We need 20,000 lead screws a year for a 2000 N actuator, loaded both ways, at 144 rpm. Torque is 3 N m at the rated current, and 3.6 N m at the current limit.

From the drive gear's rear face, forwards in mm:
- Gear, 0-13.3: bore Ø7.12 with two flats 6.12 apart.
- Ball bearing, bore 7, to 19.3; hardened shim, bore 7, to 19.8.
- Thrust bearing, bore 8, to 24.8; fixed web, hole Ø9, to 27.8; thrust bearing, bore 8, to 32.8; setting shim, bore 8, to 33.1.
- Brass nut, Tr12x3, 25 long: its rear face reaches 34.5, its front face 262.5. A 45° countersink opens to Ø12.8 at each end.
- Tip guide, bore 6.2, 3.5 long, from 263, held by a 4 mm E-clip.
- From 266.9 the room is Ø10, ending at 272.9.

Behind the gear, a 1.6 washer and M6 lock nut clamp gear, ball bearing and hardened shim at 4 N m. Room ends at -12.1.

The thrust bearings must turn freely while the lock nut clamps the gear. So the shaft steps from Ø7 to Ø8 at 19.8 mm: the clamped stack ends against that step, and the thrust bearings lie beyond it.

Push goes into a Ø12 collar at 33.1 mm. Only 1.4 mm is free before the nut, so its rim is 1.2 mm thick and a 45° cone backs it, entering the nut's countersink. A Ø8.3 neck, below the thread's root, gives the threading tool a start.

Pull goes through the M6 tail. At full thrust its Ø4.6 relief carries at most 3.3 + 2 kN, or 320 MPa, which suits C45. The tail's shoulder lies 1.3 mm inside the gear, so full thread centres the washer. Two milled flats, 6 mm apart, drive the screw and run 0.6 mm past the gear, which therefore can't bottom on them.

Both ends are turned from bright bar and the thread is cut on a centre. A Ø6 journal carries the tip guide.

The model, in build123d:

```python
"""Lead screw. z runs forwards from the tail's end, which lies 9.7 mm behind the drive gear's rear face."""

from math import radians, tan
from build123d import *

STROKE = 200
OVERRUN = 1.5  # from a limit switch to the hard stop; the braked motor stops in 0.35
CASE_R = 20  # gearbox and motor
THIN_GASKET, THICK_GASKET, SQUEEZE = 0.5, 1, 0.2  # full-face gaskets: the screws' force squeezes them, whatever the sheet's tolerance
THIN_GAP, THICK_GAP = THIN_GASKET * (1 - SQUEEZE), THICK_GASKET * (1 - SQUEEZE)
STAGE_2 = (0.6, 12, 36, 4.5)
SHIM, END_PLAY = 0.2, 0.2  # on each side of a gear
PINION_3_L = 7.2
COVER_X = 30
HOUSING_X = COVER_X + THIN_GAP
SOCKET_H = 28
SCREW_BEARING = (7, 19, 6)  # 607: bore, outside, width
THRUST_BEARING = (8, 16, 5)  # F8-16M
THRUST_SHIM = 0.5
WEB = 3
SETTING_SHIM = (8.05, 14, 0.3)  # chosen from 0.1 to 0.7 for 0.02 to 0.12 of end play in the thrust bearings
BEARING_BOSS_Z = 1.8
BEARING_FLOAT = 0.2  # each way, so that the thrust bearings alone take the thrust
BEARING_Z = BEARING_BOSS_Z + BEARING_FLOAT
REAR_THRUST_Z = BEARING_Z + SCREW_BEARING[2] + THRUST_SHIM
WEB_Z = REAR_THRUST_Z + THRUST_BEARING[2]
LIP_H = 1.3
GEAR_2_BOSS_Z = 0.7
GEAR_2_L = STAGE_2[3] + PINION_3_L
GEAR_2_X = HOUSING_X + GEAR_2_BOSS_Z - SHIM - END_PLAY - GEAR_2_L
OUTPUT_GEAR_X = GEAR_2_X + 0.1
OUTPUT_GEAR_L = HOUSING_X + BEARING_Z - OUTPUT_GEAR_X
TUBE_X = HOUSING_X + SOCKET_H + THICK_GAP
SLIDER_X, SLIDER_L = TUBE_X + LIP_H + OVERRUN, 10
HEXAGON_L = SLIDER_L + 0.1  # the rod seats on the nut, and leaves the slider free
ROD_X = SLIDER_X + HEXAGON_L
NUT_L = 25
NUT_PLUG = 8
NUT_X = ROD_X + NUT_PLUG - NUT_L
LEAD_D, LEAD, FLANK_ANGLE, CREST_CLEARANCE = 12, 3, 30, 0.25  # Tr12x3 to ISO 2904
LEAD_DEPTH = LEAD / 2 + CREST_CLEARANCE
SCREW_ROOT_W = 1
JOURNAL_D, GEAR_SEAT_D, GEAR_FLATS, TAIL_THREAD, TAIL_L = THRUST_BEARING[0], SCREW_BEARING[0], 6, 6, 11
TAIL_INSET = 1.3  # the tail's shoulder lies inside the gear, so that the thread's last turn centres the washer
SCREW_X = OUTPUT_GEAR_X + TAIL_INSET - TAIL_L
FLATS_L = OUTPUT_GEAR_L - TAIL_INSET + 0.6  # they run on under the bearing, so the gear can't bottom on their end
STEP_Z = HOUSING_X + REAR_THRUST_Z - SCREW_X
COLLAR_Z = HOUSING_X + WEB_Z + WEB + THRUST_BEARING[2] + SETTING_SHIM[2] - SCREW_X
COLLAR_L, RUNOUT_L, RUNOUT_D = 1.2, 4, 8.3
COLLAR_CONE = (LEAD_D - RUNOUT_D) / 2  # it backs the collar's rim, and enters the nut's countersink
TIP_Z = NUT_X + NUT_L + STROKE + OVERRUN + 0.5 - SCREW_X
TIP_D = 6
TIP_L = 6
GUIDE_L = 3.5
CLIP = (4, 9, 0.7)  # DIN 6799: groove, outside, thickness


def half_section(*corners):
    """What is revolved about z: corners as (diameter, z)."""
    with BuildSketch(Plane.XZ) as sketch:
        with BuildLine():
            Polyline(*[(d / 2, z) for d, z in corners], close=True)
        make_face()
    return sketch.sketch


def thread_turn(crest, root, root_width):
    """One turn of a trapezoidal groove, from the crest's diameter to the root's, starting on +x at z = 0."""
    mouth = crest + 0.2 * (1 if crest > root else -1)
    wide = root_width / 2 + abs(mouth - root) / 2 * tan(radians(FLANK_ANGLE / 2))
    with BuildPart() as part:
        section = half_section((root, -root_width / 2), (mouth, -wide), (mouth, wide), (root, root_width / 2))
        sweep(section, Edge.make_helix(LEAD, LEAD, root / 2), is_frenet=True)
    return part.part


THREAD_START = COLLAR_Z + COLLAR_L + COLLAR_CONE + RUNOUT_L
CLIP_Z = TIP_Z + GUIDE_L + 0.1
SCREW_L = TIP_Z + TIP_L
TAIL_RELIEF = (4.6, 2)
SCREW_HELIX_Z = THREAD_START - LEAD / 2  # the middle of the groove passes +x here
CLIP_GROOVE = 0.8
SCREW_TAIL = [(TAIL_THREAD - 1.4, 0), (TAIL_THREAD, 0.7), (TAIL_THREAD, TAIL_L), (GEAR_SEAT_D - 0.6, TAIL_L), (GEAR_SEAT_D, TAIL_L + 0.3),
              (GEAR_SEAT_D, STEP_Z), (JOURNAL_D, STEP_Z), (JOURNAL_D, COLLAR_Z), (LEAD_D, COLLAR_Z)]
SCREW_RUNOUT = [(LEAD_D, COLLAR_Z + COLLAR_L), (RUNOUT_D, THREAD_START - RUNOUT_L), (RUNOUT_D, THREAD_START), (LEAD_D, THREAD_START)]
SCREW_TIP = [(TIP_D - 0.8, SCREW_L), (TIP_D, SCREW_L - 0.4), (TIP_D, TIP_Z), (RUNOUT_D, TIP_Z), (LEAD_D, TIP_Z - (LEAD_D - RUNOUT_D) / 2)]


def groove(d, start, end):
    """What a grooving tool takes, down to the diameter d."""
    with BuildPart() as part:
        revolve(half_section((d, start), (2 * CASE_R, start), (2 * CASE_R, end), (d, end)), Axis.Z)
    return part.part


with BuildPart() as part:
    revolve(half_section((0, 0), *SCREW_TAIL, *SCREW_RUNOUT, *reversed(SCREW_TIP), (0, SCREW_L)), Axis.Z)
    add(groove(TAIL_RELIEF[0], TAIL_L - TAIL_RELIEF[1], TAIL_L), mode=Mode.SUBTRACT)
    add(groove(CLIP[0], CLIP_Z, CLIP_Z + CLIP_GROOVE), mode=Mode.SUBTRACT)
    with Locations(*[(0, side * (GEAR_FLATS + JOURNAL_D) / 2, TAIL_L + FLATS_L / 2) for side in (1, -1)]):
        Box(JOURNAL_D, JOURNAL_D, FLATS_L, mode=Mode.SUBTRACT)
    turn = thread_turn(LEAD_D, LEAD_D - 2 * LEAD_DEPTH, SCREW_ROOT_W)
    turns = int((TIP_Z - THREAD_START) / LEAD) + 2
    for first in (0, 1):
        add([Pos(0, 0, SCREW_HELIX_Z + k * LEAD) * turn for k in range(first, turns, 2)], mode=Mode.SUBTRACT, clean=False)

result = part.part
```
